The tube is the pressure hull of an underwater vehicle's centre section, 200 mm outside. Distances run aft from its front end.

- End rings are bonded in at 0 and 480 mm, against shoulders. Their laps measure 194.1 mm for the first 12 mm, then 193.28 mm to 20 mm, with an O-ring of 2 mm cord in a groove 190.2 mm across, 16.5 mm in. A 3 mm aluminium dowel at the keel, 5 mm from each end, clocks each ring and connects it electrically to the tube, for the hull's zinc anodes.
- A saddle is welded through the top, centred at 125 mm. Its outline is an oval 172 × 120 mm with end radii of 48 mm.
- The nearest stiff rings stand 530 mm apart.
- Outside pressure is 1.0 MPa in service and 1.5 MPa in the proof test, in sea water.
- The lathe takes 500 mm.
- Yearly need: 3.

Away from the opening, buckling governs and not strength. A 4 mm wall in aluminium has a hoop stress of only 1.0 × 100 / 4 = 25 MPa. Over 530 mm the short-cylinder formula gives collapse at about 4 MPa, 2.7 times the proof pressure. At 3 mm it would be 2 MPa, too near for a tube with a large opening. So I saw it from 6061 tube with a 192 mm bore.

The opening is milled 0.1 mm larger all round than the saddle. Welding will pull the tube out of round, so both ends are faced and bored afterwards, in two steps. The outer one, 194.4 mm for 12 mm, leaves a 0.15 mm glue line. The inner one, 193.4 mm, centres the ring and seals on its O-ring, so that the glue isn't the only barrier. A taper between them leads the O-ring in. The dowel holes lie in the glued step, outside that seal. Anodising follows the machining, with the dowel holes plugged: the dowels must press on bare metal to connect the tube to the anodes.

CAD program (FreeCAD, mm):

```python
"""Centre tube. x runs aft along its axis, with the tube's front end at x = 60; z points up."""

import math
import FreeCAD as App
import Part
from FreeCAD import Vector

HULL_R, TUBE_WALL = 100, 4  # between the rings the wall buckles at over three times the rated depth
BORE_R = HULL_R - TUBE_WALL
NOSE_L, PAYLOAD_L, CENTRE_L = 400, 350, 650
PAYLOAD_X = NOSE_L
CENTRE_X = PAYLOAD_X + PAYLOAD_L
BREAK = 0.5  # the seal's bore runs so far past the ring's lap
FEMALE_L = 60
LONG_COLLAR_L = 110
BOND_L = 20
GLUE_L = 12
GLUE_R = 97.2
BOND_SEAL_R = 96.7
BOND_LEAD_IN = 1.5
DOWEL_D = 3
DOWEL_IN = 5
TOWER_X = 935
OVAL_A, OVAL_B, OVAL_END = 86, 60, 48  # half length, half width, radius at the ends
OVAL_C = OVAL_A - OVAL_END
OVAL_SIDE = (OVAL_C**2 + OVAL_B**2 - OVAL_END**2) / (2 * (OVAL_B - OVAL_END))


def turned(outside, inside):
    """The solid between two outlines of points (r, x) that both run along +x."""
    points = [Vector(x, r, 0) for r, x in outside + inside[::-1]]
    section = Part.Face(Part.makePolygon(points + points[:1]))
    return section.revolve(Vector(0, 0, 0), Vector(1, 0, 0), 360)


def oval(inset=0):
    """The saddle's outline of four arcs, or a line so far inside it (outside, if negative)."""
    turn = oval_turn()
    x, y = OVAL_C + (OVAL_END - inset) * math.cos(turn), (OVAL_END - inset) * math.sin(turn)
    edges = []
    for side in (1, -1):
        start, end = Vector(side * x, -side * y, 0), Vector(side * x, side * y, 0)
        edges.append(Part.Arc(start, Vector(side * (OVAL_A - inset), 0, 0), end).toShape())
        edges.append(Part.Arc(end, Vector(0, side * (OVAL_B - inset), 0), Vector(-side * x, side * y, 0)).toShape())
    return Part.Face(Part.Wire(edges))


def oval_turn():
    """Half the angle of the oval's end arcs."""
    return math.atan2(OVAL_SIDE - OVAL_B, OVAL_C)


TUBE_END = CENTRE_L - LONG_COLLAR_L
WELD_PLAY = 0.1  # round the saddle


def tube_dowels():
    return [
        Part.makeCylinder(DOWEL_D / 2, TUBE_WALL + 1, Vector(x, 0, -HULL_R))
        for x in (FEMALE_L + DOWEL_IN, TUBE_END - DOWEL_IN)
    ]


def tube_mouth(end, way):
    """The bored end of a tube, which runs aft (1) or forward (-1) from its face."""
    steps = [
        (GLUE_R + 0.3, 0),
        (GLUE_R, 0.3),
        (GLUE_R, GLUE_L),
        (BOND_SEAL_R, GLUE_L + BOND_LEAD_IN),
        (BOND_SEAL_R, BOND_L + BREAK),
        (BORE_R, BOND_L + BREAK + BOND_SEAL_R - BORE_R),
    ]
    return [(r, end + way * s) for r, s in steps][::way]


def hull_tube():
    tube = turned([(HULL_R, FEMALE_L), (HULL_R, TUBE_END)], tube_mouth(FEMALE_L, 1) + tube_mouth(TUBE_END, -1))
    return tube.cut(tube_dowels())


tube = hull_tube()
saddle = oval(-WELD_PLAY).translated(Vector(TOWER_X - CENTRE_X, 0, 0))
tube = tube.cut(saddle.extrude(Vector(0, 0, HULL_R + 1)))

result = tube
Part.show(result)
```
